Beer leaves a fermenter through this fitting, on which a soda keg's ball lock connector snaps. Heights are from the lid's top face.

- Lid: male 19/32-18 thread up to 7 mm; a plastic boss rises through it to 10.5 mm and is 12.3 mm across above the thread.
- Dip tube, 8 mm: its 10.5 mm flange must be held down at 14 mm. A 2.6 mm O-ring lies under its flare, on the boss.
- Poppet: 6 mm nose, flush with the fitting's top. Its O-ring, 7.2 mm outside, 1.8 mm cord, seals 1.85 mm below that. Its 8 mm disc moves down 3 mm.
- Connector: 14.3 mm plug, top at 31 mm; ball groove 12.3 mm across at 18 mm; O-ring 10.8 x 2.6 mm at 28 mm; keying shoulder 15.8 mm across, up to 16.2 mm.
- 17 mm spanner.
- 2.4 bar, tested at 5 bar; beer and cleaner.
- 10,000 a year.

The connector fixes the outside, so the work is in the bore. It steps down from below, so that one set of bars reaches everything.

First comes 8 mm of thread, then 13.7 mm of room round the boss. A smooth 12.6 mm bore follows, which leaves 2.3 mm for the dip tube's 2.6 mm cord, a 12% squeeze. Its end face at 14 mm holds the flange down. Above that a 9 mm chamber lets beer pass the 8 mm disc. It closes through a 45° seat to a 6.4 mm mouth, smaller than the poppet's O-ring.

The thinnest wall under pressure, 0.9 mm, lies under the outer O-ring groove; at 5 bar it sees only about 3 MPa.

I turn it from 17 mm hexagon bar in 304 stainless, so the spanner flats come free, then passivate it. Lead-ins at the top spare the connector's seal.

CAD program (OpenSCAD, mm):

```openscad
// Liquid post.

$fn = 96;

POST_H = 31;
POST_AF = 17;
POST_HEX_H = 10.5;
POST_D = 14.3;
LOCK_Z = 18;  // groove for the connector's balls
LOCK_D = 12.3;
LOCK_W = 2;
LIQUID_SHOULDER = [15.8, 16.2];  // diameter, height
POST_GROOVE_D = 10.8;
POST_GROOVE_W = 3.6;
POST_SEAL_Z = 28;
POST_THREAD = 15.08;
POST_CORE = 13.7;
POST_THREAD_L = 8;
POST_CORE_L = 10.2;
GLAND_D = 12.6;
FLANGE_Z = 14;
CHAMBER_D = 9;
SEAT_D = 6.4;
SEAT_RIM_D = 8;
SEAT_LAND = 1.5;
eps = 0.01;

// A round piece from half of its section, given as [radius, height] corners.
module section(points) {
    rotate_extrude() polygon(points);
}

// From the top face down to the hexagon.
function post_outline(shoulder) =
    let (r = POST_D / 2, wide = shoulder[0] / 2, lock = LOCK_D / 2, top = POST_H)
    [
        [r - 0.5, top],
        [r, top - 0.5],
        [r, LOCK_Z + LOCK_W],
        [lock, LOCK_Z + LOCK_W / 2],
        [lock, LOCK_Z - LOCK_W / 2],
        [wide, shoulder[1]],
        [wide, POST_HEX_H + 1],
        [POST_AF * 0.6, POST_HEX_H - 0.7]
    ];

// A valve's mouth at height end, and the 90 degree seat below it.
function seat(end) =
    let (rim = SEAT_LAND + (SEAT_RIM_D - SEAT_D) / 2)
    [
        [SEAT_D / 2, end + eps],
        [SEAT_D / 2, end - SEAT_LAND],
        [SEAT_RIM_D / 2, end - rim],
        [CHAMBER_D / 2, end - rim - 0.2]
    ];

module outline() {
    section(concat(
        [[0, 0], [0, POST_H]],
        post_outline(LIQUID_SHOULDER),
        [[POST_AF * 0.6, 0]]
    ));
}

// The 30 degree slope that takes the corners off the hexagon's lower end.
module hexagon_chamfer() {
    r = POST_AF / 2 - 0.2;
    w = POST_AF / 10;
    section([[r, 0], [r, -eps], [r + w, -eps], [r + w, w * tan(30)]]);
}

module groove() {
    translate([0, 0, POST_SEAL_Z - POST_GROOVE_W / 2])
        linear_extrude(POST_GROOVE_W)
            difference() {
                circle(d = POST_D + 1);
                circle(d = POST_GROOVE_D);
            }
}

module bore() {
    section(concat(
        [[0, -eps], [0, POST_H + eps]],
        seat(POST_H),
        [
            [CHAMBER_D / 2, FLANGE_Z],
            [GLAND_D / 2, FLANGE_Z],
            [GLAND_D / 2, POST_CORE_L + 0.35],
            [POST_CORE / 2, POST_CORE_L],
            [POST_CORE / 2, POST_THREAD_L],
            [POST_THREAD / 2, POST_THREAD_L],
            [POST_THREAD / 2, -eps]
        ]
    ));
}

module post() {
    difference() {
        intersection() {
            cylinder(h = POST_H, d = POST_AF / cos(30), $fn = 6);
            outline();
        }
        hexagon_chamfer();
        groove();
        bore();
    }
}

post();
```
